Design the nozzle that drives a small vacuum ejector. Compressed air at 0.6 MPa, rated 1.0, arrives above it in an 18 mm housing bore; below it must leave as a fast jet, using no more than 1.75 l/s of free air.

Take the end face of the ejector's plastic tube as datum. The tube has a reamed 8 mm socket, 13 mm deep, then a 3 mm mixing bore on the same axis. Air is drawn into the socket through 4.5 mm side holes centred 10.5 mm down, and must reach the jet freely. Above the face there are 9 mm of bore. An O-ring 15 x 1.5 has to keep supply air out of the tube's suction side. The nozzle stays with the tube when that is pulled out. We need 1,000 a year.

The air allowance sets the throat. At 0.7 MPa absolute, air passes about 1.37 l/s per mm², so a 1.2 mm hole (1.13 mm²) uses 1.55 l/s. It is a stock drill size. A short 60° flare to 1.7 mm lets the jet expand at the exit.

I turn the nozzle from brass, which drills cleanly at this size and doesn't rust in damp air. A 4 mm bore leads down from the head, so only the last few millimetres are narrow.

The head is 17.8 mm across and 7 mm tall, with a 15.6 mm groove that squeezes the ring 20%. It rests on the tube's end, so supply pressure presses it home. The shank is 8.08 mm, tight in the 8 mm socket, and 8 mm long, which stops it just above the side holes. From there a cone runs to a 3 mm tip, 11 mm down, and leaves the drawn-in air space around the jet.

The model, in OpenSCAD:

```openscad
// Drive nozzle.

$fn = 96;

EDGE = 0.5;
LAND_D = 17.8;
SOCKET_D = 8;
RING_GROOVE = [15.6, 2];
NOZZLE_HEAD = 7;
NOZZLE_SHANK = 8;
NOZZLE_TIP = [3, 3];
NOZZLE_FIT = 0.08;
NOZZLE_BORE = 4;
THROAT_D = 1.2;
THROAT_L = 4;
NOZZLE_EXIT = 1.7;
NOZZLE_EXIT_ANGLE = 60;

eps = 0.01;
tip = -NOZZLE_SHANK - NOZZLE_TIP[1];

// The length of a drill's point.
function point(d, angle = 118) = d / 2 / tan(angle / 2);

// The room that a drill leaves below the origin; depth is that of its full diameter.
module drilled(d, depth, angle = 118) {
    turned([[0, -depth - point(d, angle)], [d, -depth], [d, eps], [0, eps]]);
}

// A round body about Z, from [diameter, z] points.
module turned(profile) {
    rotate_extrude()
        polygon([for (p = profile) [p[0] / 2, p[1]]]);
}

// [diameter, z] from the tip; the head's underside is z = 0.
function nozzle_outline() =
    let (
        shank = SOCKET_D + NOZZLE_FIT,
        groove_d = RING_GROOVE[0],
        groove_w = RING_GROOVE[1],
        mid = NOZZLE_HEAD / 2
    )
    [
        [NOZZLE_TIP[0], tip],
        [shank, -NOZZLE_SHANK],
        [shank, 0],
        [LAND_D, 0],
        [LAND_D, mid - groove_w / 2],
        [groove_d, mid - groove_w / 2],
        [groove_d, mid + groove_w / 2],
        [LAND_D, mid + groove_w / 2],
        [LAND_D, NOZZLE_HEAD - EDGE],
        [LAND_D - 2 * EDGE, NOZZLE_HEAD]
    ];

module nozzle() {
    difference() {
        turned(concat([[0, tip]], nozzle_outline(), [[0, NOZZLE_HEAD]]));

        translate([0, 0, NOZZLE_HEAD])
            drilled(NOZZLE_BORE, NOZZLE_HEAD - tip - THROAT_L);

        // throat
        translate([0, 0, tip - eps])
            cylinder(d = THROAT_D, h = THROAT_L + eps);

        // countersunk exit
        turned([
            [0, tip - eps],
            [NOZZLE_EXIT + 2 * eps * tan(NOZZLE_EXIT_ANGLE / 2), tip - eps],
            [0, tip + point(NOZZLE_EXIT, NOZZLE_EXIT_ANGLE)]
        ]);
    }
}

nozzle();
```
